Two safety laser scanners hang in the front corners of a driverless truck, where feet and pallets could hit them from above. One part must carry and shield both, 300 a year. Datum: x from the fork face, forward; y from the centre line; z from the floor.

- Scanners: 80 x 80 mm seen from above, centred at (452, ±402) and turned 45°, top face at z = 204, 0.8 kg each. Each has three M5 threads: two lie 28 mm either side of the centre, across the outward diagonal, and one 26 mm outward.
- The part rests on the skirt's edge at z = 204. Behind x = 352 the skirt's sides, 6 mm thick, rise on to z = 242. The skirt's front is at x = 500, its sides at y = ±408, and its corners are cut at 45° from (372, 408) to (500, 280).
- A collar of the body stands on it, up to x = 503 in front.
- Two chassis walls, at y = ±170 to ±185, reach forward to x = 455 at this height. The chassis's side walls, at y = ±380 to ±400, end at x = 350.
- The bumper below limits it to y = ±497 and x = 570.

The skirt's edge and the scanners' top faces lie in one plane, so the part is a flat laser-cut plate of 6 mm S235, with no bends. It is welded to the skirt's edge and the two become one unit.

At each corner the plate grows into an ear that reaches about y = 470 and x = 520. The scanner hangs from its underside and is covered from above, while its view outward and forward stays free. Three 5.5 mm holes per ear let the screws go in from the top, so a scanner is changed without taking off the skirt.

The middle is a strip from x = 478 to 524. Its rear edge stays 23 mm ahead of the chassis walls, and its front carries the collar. Behind the corners the rear edge runs at 45°, parallel to the skirt's cut, and leaves about 30 mm of plate inside the skirt's wall. The plate's ends stop at x = 352, 2 mm ahead of the side walls; only a narrow tongue runs on outside the skirt's raised side, to x = 328.

CAD program (FreeCAD, mm):

```python
"""Guard plate. Its ears carry the scanners and shield them from above.

x and y are the truck's; z = 0 is the plate's underside, 204 above the floor.
"""

import math

import FreeCAD as App
import Part
from FreeCAD import Vector

UP = Vector(0, 0, 1)
BOTH = (-1, 1)
FREE = {3: 3.4, 4: 4.5, 5: 5.5, 6: 6.6, 8: 9, 10: 11, 12: 13.5, 16: 17.5}  # clearance holes
FRAME_Y = 402
CHEEK_END = 350
SKIRT_T = 6
SKIRT_Y = FRAME_Y + SKIRT_T
GUARD_REAR = 328
SKIRT_WING = CHEEK_END + 2
SCANNER_AT = (452, 402)
SCANNER_HOLES = [(0, -28), (0, 28), (26, 0)]
SCANNER_PLANES = [App.Placement(Vector(SCANNER_AT[0], s * SCANNER_AT[1], 0), App.Rotation(UP, s * 45)) for s in BOTH]


def outline(points):
    """A closed face through corners (x, y), or (x, y, radius) where they are rounded."""
    corners = [Vector(p[0], p[1], 0) for p in points]
    edges = []
    ends = []  # where each corner starts and stops
    for i, (x, y, *radius) in enumerate(points):
        corner = corners[i]
        if not radius:
            ends.append((corner, corner))
            continue
        r = radius[0]
        back = (corners[i - 1] - corner).normalize()
        ahead = (corners[(i + 1) % len(corners)] - corner).normalize()
        half_angle = back.getAngle(ahead) / 2
        length = r / math.tan(half_angle)
        start = corner + back * length
        stop = corner + ahead * length
        middle = corner + (back + ahead).normalize() * (r / math.sin(half_angle) - r)
        edges.append((i, Part.Arc(start, middle, stop).toShape()))
        ends.append((start, stop))
    arcs = dict(edges)
    loop = []
    for i in range(len(points)):
        if i in arcs:
            loop.append(arcs[i])
        loop.append(Part.LineSegment(ends[i][1], ends[(i + 1) % len(ends)][0]).toShape())
    return Part.Face(Part.Wire(loop))


def mirrored(points):
    """Completes half an outline across its y = 0 line."""
    return points + [(p[0], -p[1], *p[2:]) for p in points[::-1] if p[1]]


half = [(478, 250), (SKIRT_WING, 376), (SKIRT_WING, SKIRT_Y), (GUARD_REAR, SKIRT_Y), (GUARD_REAR, SKIRT_Y + 8), (390, 426, 30), (448, 474, 20), (522, 404, 20), (516, 300, 60)]
part = outline(mirrored(half + [(524, 0, 600)])).extrude(UP * SKIRT_T)
holes = [
    Part.makeCylinder(FREE[5] / 2, SKIRT_T + 2, plane.multVec(Vector(x, y, -1)))
    for plane in SCANNER_PLANES
    for x, y in SCANNER_HOLES
]

result = part.cut(holes)
Part.show(result)
```
